Between the two uprights of a lift carriage there is an open window into the mast, with chains behind it. Close it, at every height of the lift, so that no hand gets in.

Heights are from the floor with the lift down; y is measured backwards from the truck's rear cover.

- Uprights: 12.7 mm steel, inner faces 434.6 mm apart, from y = 2 to 36, tops at 772, top rear corners rounded by 10 mm. They have M6 threads at y = 22, heights 400 and 740.
- Carriage plate between them: front face at y = 2, top edge at 345.
- Carriers are stopped by the uprights at y = 36 and must not touch your piece.
- The piece travels 407 mm up past the cover, so nothing may stand ahead of y = 2, and it may not bow by more than 2 mm when a hand pushes with 50 N.

One per truck, 200 a year.

A guard that takes no carrier load can be thin sheet: DC01, 2.66 mm thick, laser-cut, folded twice and powder coated. Its cut edges are broken by 0.3 mm, because hands reach them.

It is a shallow U. The web lies at y = 2 and spans the uprights. Two flanges, 33 mm deep, lie against their inner faces and take two M6 screws each through 6.6 mm holes. The flanges end at y = 35, so a carrier meets the uprights first.

The U is 433.6 mm wide, 1 mm less than the gap, and the screws draw the flanges home. If it were as wide as the gap, 0.08 mm of powder on each of the four faces would make it 0.3 mm too wide to go in. The flanges' top rear corners are rounded by 10 mm, like the uprights'. Square ones would stand up to 3.5 mm out of the uprights' rounds, where they can cut a hand.

The web runs from 346 to 772 mm, 1 mm above the carriage plate and level with the uprights' tops. As it moves with the carriage, the window stays shut at every height.

A 50 N push, spread over the sheet's height, bows it by 50 × 433.6³ / (48 × 210,000 × 668) = 0.6 mm. A hand at the middle of the free top edge bows it more. For a plate hinged at the uprights, with a stiffness of 210,000 × 2.66³ / (12 × 0.91) = 361,900 N mm, that is 0.059 × 50 × 433.6² / 361,900 = 1.5 mm, within the limit of 2 mm; that is to be tested. A sheet of 1.9 mm has a stiffness of only 131,900 N mm and would bow by 4.2 mm.

The part in FreeCAD (millimetres):

```python
"""Backrest."""

import FreeCAD as App
import Part
from FreeCAD import Vector

T2_7 = 2.66
T13 = 12.7
CLEAR = {3: 3.4, 4: 4.5, 5: 5.5, 6: 6.6, 8: 9, 10: 11, 12: 13.5}  # clearance holes, ISO 273 medium
EDGE_BREAK = 0.3  # on cut edges that a hand meets: sheets too large for the tumbler are brushed
MAST_GAP_TOP = 776
DECK_HALF = 230
CHEEK_X, BACK_Y, BACK_Z = DECK_HALF - T13, 2, (108, 345)
BACKREST_TOP, BACKREST_SCREW = MAST_GAP_TOP - 4, (22, (400, 740))


def u_block(half, front, r, end, bottom, top):
    """A block with its two upright front edges rounded."""
    block = Part.makeBox(2 * half, end - front, top - bottom, Vector(-half, front, bottom))
    corners = [e for e in block.Edges
               if e.BoundBox.ZLength > 1 and abs(e.CenterOfMass.y - front) < 0.01]
    return block.makeFillet(r, corners)


def cut_edges(part, end):
    """Where the two faces of a sheet meet its outline."""
    edges = []
    for e in part.Edges:
        closed = len(e.Vertexes) == 1  # rims of the holes
        across = e.Length < T2_7 + 0.01  # through the thickness
        bend = e.BoundBox.ZLength > 100 and e.CenterOfMass.y < end - 0.01
        if not (closed or across or bend):
            edges.append(e)
    return edges


CHEEK_BACK = 36  # the uprights stop a carrier here, clear of the controls on the rear cover
half = CHEEK_X - 0.5  # two coats of powder take 0.16 of this on each side; the screws draw the flanges home
brushed = True

bottom = BACK_Z[1] + 1
end = CHEEK_BACK - 1
r = 2 * T2_7 + 0.5

outside = u_block(half, BACK_Y, r, end, bottom, BACKREST_TOP)
inside = u_block(half - T2_7, BACK_Y + T2_7, r - T2_7, end + 1, bottom - 1, BACKREST_TOP + 1)
part = outside.cut(inside)

# the flanges' top rear corners, as round as the uprights'
corners = [e for e in part.Edges
           if e.CenterOfMass.y > end - 0.01 and e.CenterOfMass.z > BACKREST_TOP - 0.01]
part = part.makeFillet(10, corners)

for z in BACKREST_SCREW[1]:
    part = part.cut(Part.makeCylinder(CLEAR[6] / 2, 2 * half + 2,
                                      Vector(-half - 1, BACKREST_SCREW[0], z), Vector(1, 0, 0)))

if brushed:
    part = part.makeChamfer(EDGE_BREAK, cut_edges(part, end))

result = part
Part.show(result)
```
